Two decorative columns flank the glass doors of a hutch that stands on a buffet. They should look turned, in a traditional style.

- Each fills the 454 mm between the buffet's top and the underside of the hutch's roof.
- Behind it is a flat frame member, 20 mm thick. The roof reaches 50 mm forward of that member's face, and the column must not stand out beyond it.
- The column's outer side is flush with the hutch's. The door opening begins 74 mm in from there, and the door has to swing past 100 degrees, so keep at least 20 mm clear beside it.
- Fixings can come only from behind, through the frame member.
- Movers will grab it: 200 N outward at mid-height.
- The lathe takes work up to 500 mm long.

120 a year, stained red-brown.

A 50 mm square cherry blank uses the roof's full overhang and leaves 24 mm beside the door opening. At 454 mm it fits the lathe.

The ends stay square. They sit flat against the frame and under the roof, and give the screws solid wood. Two 3 mm pilots, 23 mm deep, enter from the back at heights of 47 and 426 mm.

Between the squares the CNC lathe turns beads, a hollow and a long tapering shaft. The beads finish just under 50 mm across, so they come out of the same blank. Inner corners are rounded at least 1 mm for the tool.

The slimmest place, near the top of the shaft, is about 31 mm. A mover's 200 N between screws 379 mm apart gives at most 18,950 N·mm; even on the 2,900 mm³ there that is 6.5 N/mm², which cherry carries easily. Each screw sees 100 N.

CAD program (CadQuery, mm):

```python
"""Column."""

import math

import cadquery as cq

PILOT = {3: 2.2, 4: 3}  # drill for each wood screw
CASE_PILOT_L = 23
COLUMN = 50
SILL_H = 40
WINDOW_H = 376
HEAD_H = 38
HUTCH_H = SILL_H + WINDOW_H + HEAD_H
COLUMN_OUTLINE = [(36, 54, 0), (20, 63, 1.5), (20, 68, 1.5), (28, 78, 12), (20, 88, 1.5), (20, 93, 1), (15, 99, 6), (20, 105, 1), (20, 110, 1.5),
                  (28, 122, 18), (18, 137, 1.5), (26, 166, 130), (15, 352, 50), (20, 366, 1), (20, 370, 1.5), (28, 382, 15), (17, 395, 1.5), (36, 407, 0)]
COLUMN_SCREWS_Z = (47, HUTCH_H - 28)


def turning(outline):
    """A solid of revolution about z from rows of radius, height and rounding."""
    points = [cq.Vector(*row[:2]) for row in outline]
    profile = cq.Workplane("XZ").moveTo(0, points[0].y).lineTo(points[0].x, points[0].y)
    for before, point, after, row in zip(points, points[1:], points[2:], outline[1:]):
        radius = row[2]
        if radius == 0:
            profile = profile.lineTo(point.x, point.y)
            continue
        back = (before - point).normalized()
        ahead = (after - point).normalized()
        half = back.getAngle(ahead) / 2
        start = point + back * (radius / math.tan(half))
        middle = point + (back + ahead).normalized() * (radius / math.sin(half) - radius)
        end = point + ahead * (radius / math.tan(half))
        profile = profile.lineTo(start.x, start.y).threePointArc((middle.x, middle.y), (end.x, end.y))
    return (
        profile.lineTo(points[-1].x, points[-1].y)
        .lineTo(0, points[-1].y)
        .close()
        .revolve(360, (0, 0, 0), (0, 1, 0))
    )


corner = COLUMN_OUTLINE[0][0]
screw_holes = (
    cq.Workplane("XZ", origin=(0, COLUMN / 2, 0))
    .pushPoints([(0, z) for z in COLUMN_SCREWS_Z])
    .circle(PILOT[4] / 2)
    .extrude(CASE_PILOT_L)
)
column = (
    cq.Workplane("XY")
    .box(COLUMN, COLUMN, HUTCH_H, centered=(True, True, False))
    .intersect(turning([(corner, 0, 0), *COLUMN_OUTLINE, (corner, HUTCH_H, 0)]))
    .cut(screw_holes)
)

result = column
```
